- Front cover round a plug-in meter, on an outdoor box. It holds the meter in and sheds rain without a gasket.
- Datum: covers' front face (depth 0, minus is forward), box centre, box's lower end (height).
- Meter: axis at height 381, glass up to 163 mm. Its rim sits 5.5 deep and needs 12 mm of room in front, within a 176 mm circle.
- Box: front edges 298 wide outside, starting 2 deep. Above, the cover's edge enters a channel between depths -0.8 and 2, whose lip ends at height 498 and roof at 506.5. The cover can drop only 4.4 mm on removal.
- Lower cover: 303 wide, front face at 0, top edge at height 257. It slides up behind this part.
- A bracket is welded inside at heights 268 to 287, with 5 mm locating holes at x ±120, height 278.
- It carries its own weight; the meter's push goes elsewhere.
- 4,000 yearly.

A brake can't form a round ring, so this cover is pressed from 1.5 mm galvanised steel and then powder coated.

The ring stands 8 mm forward. Its inner face is at -6.5, which gives the meter's rim its 12 mm. The wall slopes from 191 mm at the foot to 180 at the top. The 167 mm opening leaves 2 mm round the largest glass, and is pierced last so that forming can't distort it.

The top edge is plain and ends at height 500, lapped 2 mm by the channel's lip. The opening, not the 4.4 mm drop, sets that height: it lands on the largest glass after 2 mm straight down, or 3.5 mm with the cover's lower end swung out 8°. At that tilt the edge is free after 2.2 mm. Ending at 502, it would need 4.2 mm, and the cover would stick by 0.7 mm over a 163 mm glass.

Along the bottom, a band steps out 2.7 mm. The lower cover slides behind it with 1.2 mm of clearance and is overlapped by 12 mm, so water runs from one cover onto the other. Side flanges reach 16 deep and clear the box's edges by 1 mm.

Two 4.5 mm dimples locate the bracket for welding.

CAD program (CadQuery, mm):

```python
"""Upper cover."""

from math import radians, tan
import cadquery as cq

BACK = 108
T, R = 1.5, 1.5  # 16 gauge sheet, inner bend radius
FLANGE = 16
COVER_W = 303
UPPER_TOP = 500  # leaves the channel before the opening lands on the meter's glass
BAND_Z, BAND_STEP = (245, 265.3, 267.7), 2.7
METER_Z, OPENING, RING_TOP, RING_FOOT, RING_H = 381, 167, 180, 191, 8
WELD_X, WELD_Z, WELD_D, WELD_DEEP = (-131, -51, 51, 131), 280, 7, 0.4  # the spot welds' marks are struck in the press
DIMPLE_X, DIMPLE_Z, DIMPLE_D, DIMPLE_H = 120, 278, 4.5, 0.5


def pin(places, d, low, high):
    return cq.Workplane("XY", origin=(0, 0, low)).pushPoints(places).circle(d / 2).extrude(high - low)


def cover_form(inset, beyond=0):
    """The solid inside the upper cover's outer face (inset 0) or its inner face (inset T)."""
    low, knee, root = BAND_Z
    lag, ring_lag = inset * tan(radians(24)), inset * tan(radians(21))  # half of the band slope's angle keeps its wall even; the ring's slope comes out a little thinner
    stations = [(low - beyond, BAND_STEP), (knee - lag, BAND_STEP), (root - lag, 0), (UPPER_TOP + beyond, 0)]
    sections = []
    for z, step in stations:
        grow = step - inset
        section = cq.Sketch().rect(COVER_W + 2 * grow, BACK + 2 * grow).vertices().fillet(R + T + grow)
        sections.append(section.moved(cq.Location((0, 0, -z))))
    form = cq.Workplane("XZ", origin=(0, 0, BACK / 2)).placeSketch(*sections).loft(ruled=True)
    form = form.cut(
        cq.Workplane("XY", origin=(0, METER_Z, FLANGE + beyond)).box(400, 300, BACK, centered=(True, True, False))
    )

    top, foot = RING_TOP / 2 - ring_lag, RING_FOOT / 2 - ring_lag
    ring = (
        cq.Sketch()
        .polygon([
            (0, inset - RING_H), (top, inset - RING_H), (foot, inset), (foot + 5, inset),
            (foot + 5, 5), (0, 5), (0, inset - RING_H),
        ])
        .vertices(cq.selectors.NearestToPointSelector((top, inset - RING_H, 0)))
        .fillet(3 * T - inset)
        .reset()
        .vertices(cq.selectors.NearestToPointSelector((foot, inset, 0)))
        .fillet(2 * T + inset)
        .reset()
    )
    return (
        form
        .union(cq.Workplane("XZ", origin=(0, METER_Z, 0)).placeSketch(ring).revolve(360, (0, 0, 0), (0, 1, 0)))
        .cut(pin([(-DIMPLE_X, DIMPLE_Z), (DIMPLE_X, DIMPLE_Z)], DIMPLE_D, 0, inset + DIMPLE_H))
        .cut(pin([(x, WELD_Z) for x in WELD_X], WELD_D, 0, WELD_DEEP))
    )


result = (
    cover_form(0)
    .cut(cover_form(T, beyond=1))
    .cut(pin([(0, METER_Z)], OPENING, -RING_H, T))
)
```
